Beside the clear lid of our pool robot there is a side window that should look like part of the lid. You are designing the left one.

x runs left from the middle plane, y backward from midway between the axles, z up from the floor. A white trim borders it below: z 192 at y -88, 201 at y 12, 213 at y 94, 250 at y 134. The shut lid's edge lies 0.4 mm above a line through z 212 at y -109, 244 at y -82, 250 at y -58 and 255 at y 20, and can come to rest on the window. Behind its lower part the shell has a step 3 mm below the outer surface.

Two seats on the shell carry it, at x 132, y -88, z 208 and x 130.5, y 5, z 217. 3 mm screws stick 7.7 mm up from them. Someone may push on the lid with 50 N. Sun, chlorine, 40,000 a year.

To match the lid it has to be clear, and it must bear a 50 N push without cracking. Moulded PC does both, but in the sun only a UV-stabilised grade stays clear and tough; plain PC yellows and turns brittle. The skin is 2.5 mm thick and follows the robot's outer surface, with 0.2 mm left to the trim below.

Screws through a clear face would show, so they come from below. Two lugs on the inner face stand over the seats, 8.5 mm high and about 6 mm wide, with 2.55 mm holes for the screws. They are as small as the screws allow, because they can be seen through the window.

A solid lug would be a block about 6 mm thick on a 2.5 mm skin, where about half the skin's thickness is the rule, and would leave a sink mark on the clear outer face. So the space between screw hole and skin is cored out from below: about 1.5 mm remains round the hole, and only two flanks and a roof, each about 1.3 mm thick, join it to the skin. The roof is needed because the skin leans inward: at the top of the rear lug it meets the wall round the hole, and without a roof the mould's core would end there in a knife edge. Holes of 2.4 mm, 0.8 of the screw's diameter, would be too tight in PC, which can crack round the screw; 2.55 mm is 0.85 of it.

Over the shell's step the skin alone would leave 0.5 mm of air and could be pushed in. Three narrow ribs, at y -88, 5 and 74, stand 0.4 mm proud of the inner face. They leave 0.1 mm, so a push on the window or lid soon reaches the shell.

CAD program (FreeCAD, mm):

```python
"""Left pane."""

import math

import FreeCAD as App
import Part
from FreeCAD import Vector

WALL = 2.5
SMALL_PILOT = 2.55  # 0.85 of a 3 mm screw, for PC
SKIN = ((78, 207, -218, 8, 40), (108, 203, -210, 9, 40), (133, 196, -203, 15, 41), (150, 179, -196, 23, 41), (168, 159, -189, 29, 44), (193, 146, -177, 29, 44),
        (223, 137, -158, 22, 46), (248, 128, -142, 22, 48), (263, 118, -124, 23, 52), (271, 95, -102, 23, 56), (276, 48, -78, 18, 56), (277, 4, -62, 5, 45))
ROOF_SLOPE, ROOF_FROM, ROOF_TO = 0.04, 188, 273
SHELL_TOP = 253
SHELL_WALL = 2.9
BAND_HIGH = ((-200, 174), (-181, 181), (-164, 186), (-138, 189), (-88, 192), (12, 201), (66, 208), (94, 213), (111, 221), (124, 233), (134, 250), (137, 264))
SHELL_RIM = ((-160, 208), (-120, 207), (-85, 207), (-46, 210), (4, 216), (46, 222), (81, 228), (101, 236), (111, 246), (114, SHELL_TOP))
LID_EDGE = ((-112, 180), (-109, 212), (-98, 232), (-82, 244), (-58, 250), (20, 255), (140, 258))
PANE_SCREWS = ((132, -88, 208), (130.5, 5, 217))
PANE_LUG = 8.5
PANE_RIB_Y = (-88, 5, 74)


def lean(height, draft):
    return abs(height) * math.tan(math.radians(draft))


def panel(x0, x1, y0, y1, z, radius=0):
    """A rectangular wire at the height z, with round corners if there is a radius."""
    if not radius:
        return Part.makePolygon([Vector(x0, y0, z), Vector(x1, y0, z), Vector(x1, y1, z), Vector(x0, y1, z), Vector(x0, y0, z)])
    corners = ((x1 - radius, y0 + radius, 270), (x1 - radius, y1 - radius, 0), (x0 + radius, y1 - radius, 90), (x0 + radius, y0 + radius, 180))
    arcs = [Part.makeCircle(radius, Vector(x, y, z), Vector(0, 0, 1), angle, angle + 90) for x, y, angle in corners]
    edges = []
    for arc, following in zip(arcs, arcs[1:] + arcs[:1]):
        edges += [arc, Part.makeLine(arc.valueAt(arc.LastParameter), following.valueAt(following.FirstParameter))]
    return Part.Wire(edges)


def brick(x0, x1, y0, y1, z0, z1):
    return Part.makeBox(x1 - x0, y1 - y0, z1 - z0, Vector(x0, y0, z0))


def pad(x0, x1, y0, y1, root, tip, radius, draft):
    """A drafted block that has these sizes at its tip."""
    more = lean(tip - root, draft)
    return Part.makeLoft([panel(x0 - more, x1 + more, y0 - more, y1 + more, root, radius and radius + more),
                          panel(x0, x1, y0, y1, tip, radius)], True, True)


def rod(d, z0, z1, at=(0, 0)):
    return Part.makeCylinder(d / 2, z1 - z0, Vector(at[0], at[1], z0))


def along_x(solid):
    """What was drawn in (y, z) and drawn out along x."""
    return solid.rotated(Vector(0, 0, 0), Vector(1, 1, 1), 120)


def blend(rows, t):
    """The cubic B-spline through the first and the last row that the others guide; t counts rows."""
    rows = [[2 * a - b for a, b in zip(rows[0], rows[1])], *rows, [2 * a - b for a, b in zip(rows[-1], rows[-2])]]
    k = max(0, min(int(t), len(rows) - 4))
    f = t - k
    weights = ((1 - f) ** 3, 3 * f ** 3 - 6 * f * f + 4, -3 * f ** 3 + 3 * f * f + 3 * f + 1, f ** 3)
    return [sum(w * row[i] for w, row in zip(weights, rows[k:])) / 6 for i in range(len(rows[0]))]


def sculpted(rows, depth, back, slope):
    """A smooth body through U-shaped rings that run back to y = back, sunk by depth along its normals."""
    def point(s, t):
        z, half, nose, bow, corner = blend(rows, s)
        flat, shoulder = 1 - corner / 170, nose + bow + 2.5 * corner
        ring = [(0, nose), (half * flat / 2, nose + bow * flat ** 2 / 4), (half * flat, nose + bow * flat ** 2), (half, nose + bow),
                (half, nose + bow + corner), (half, shoulder), (half, (shoulder + back) / 2), (half, back)]
        x, y = blend([(-x, y) for x, y in ring[:0:-1]] + ring, 7 + t)
        rise = min(max((z - ROOF_FROM) / (ROOF_TO - ROOF_FROM), 0), 1)
        return Vector(x, y, z + slope * y * rise * rise * (3 - 2 * rise))

    last, wires = len(rows) - 1, []
    for s in (k / 2 for k in range(2 * last + 1)):
        points = []
        for t in (k / 2 for k in range(-14, 15)):
            normal = (point(s, t + 0.01) - point(s, t - 0.01)).cross(point(s + 0.01, t) - point(s - 0.01, t))
            normal.normalize()
            sink = Vector(0, 0, 1) if s == last else Vector(normal.x, normal.y * (abs(t) < 7), normal.z * (s > 0))
            points.append(point(s, t) - sink * depth)
        curve = Part.BSplineCurve()
        curve.interpolate(Points=points, Parameters=[float(k) for k in range(len(points))])
        wires.append(Part.Wire([curve.toShape(), Part.makeLine(points[-1], points[0])]))
    return Part.makeLoft(wires, True, False, False, 8)


def skin(depth):
    return sculpted(SKIN, depth, 240 + depth, ROOF_SLOPE)


def above(line, lift=0):
    """All that lies over a line of the side view, which runs level beyond its ends; lift moves the line along its normal."""
    curve = Part.BSplineCurve()
    curve.interpolate([Vector(y, z, 0) for y, z in line])
    length = curve.length()
    points = []
    for k in range(41):
        point, tangent = curve.getD1(curve.parameterAtDistance(length * k / 40, curve.FirstParameter))
        tangent.normalize()
        points.append(point + Vector(0, 0, 1).cross(tangent) * lift)
    first, last = points[0], points[-1]
    if tangent.y > 0.5:
        last = last + tangent * ((line[-1][1] + lift - last.y) / tangent.y)
    points = [p for p in points[:-1] if (p - last).Length > 3 and p.y < last.y] + [last]
    edge = Part.BSplineCurve()
    edge.interpolate(points)
    rest = Part.makePolygon([last, Vector(300, last.y, 0), Vector(300, 400, 0), Vector(-300, 400, 0), Vector(-300, first.y, 0), first])
    face = Part.Face(Part.Wire([edge.toShape(), *rest.Edges]))
    face.translate(Vector(0, 0, -260))
    return along_x(face.extrude(Vector(0, 0, 520)))


def make_left_pane():
    skin_wall = skin(0).cut(skin(WALL))
    band = above(BAND_HIGH, 0.2).common(brick(100, 170, -125, 134, 180, 270)).cut(above(LID_EDGE))
    pane = skin_wall.common(band)
    # three ribs bear on the shell's step
    inside = skin(1.2)
    step = inside.cut(skin(SHELL_WALL))
    rib_low, rib_high = above(BAND_HIGH, 1), above(SHELL_RIM, -1)
    for y in PANE_RIB_Y:
        rib = brick(100, 170, y - 0.7, y + 0.7, 180, 240).common(rib_low).cut(rib_high)
        pane = pane.fuse(rib.common(step))
    for x, y, z in PANE_SCREWS:
        lug = along_x(pad(y - 2.9, y + 2.9, z + 0.1, z + PANE_LUG, 150, x - 3.1, 0.8, 0.55))
        # cored out from below between hole and skin, against sink marks
        lug = lug.cut(pad(x + 2.8, 160, y - 1.6, y + 1.6, z - 1, z + PANE_LUG - 1.3, 0, 0.55))
        pane = pane.fuse(lug.common(inside))
        pane = pane.cut(rod(SMALL_PILOT, z - 1, z + PANE_LUG + 0.5, (x, y)))
    return pane.removeSplitter()


result = make_left_pane()
Part.show(result)
```
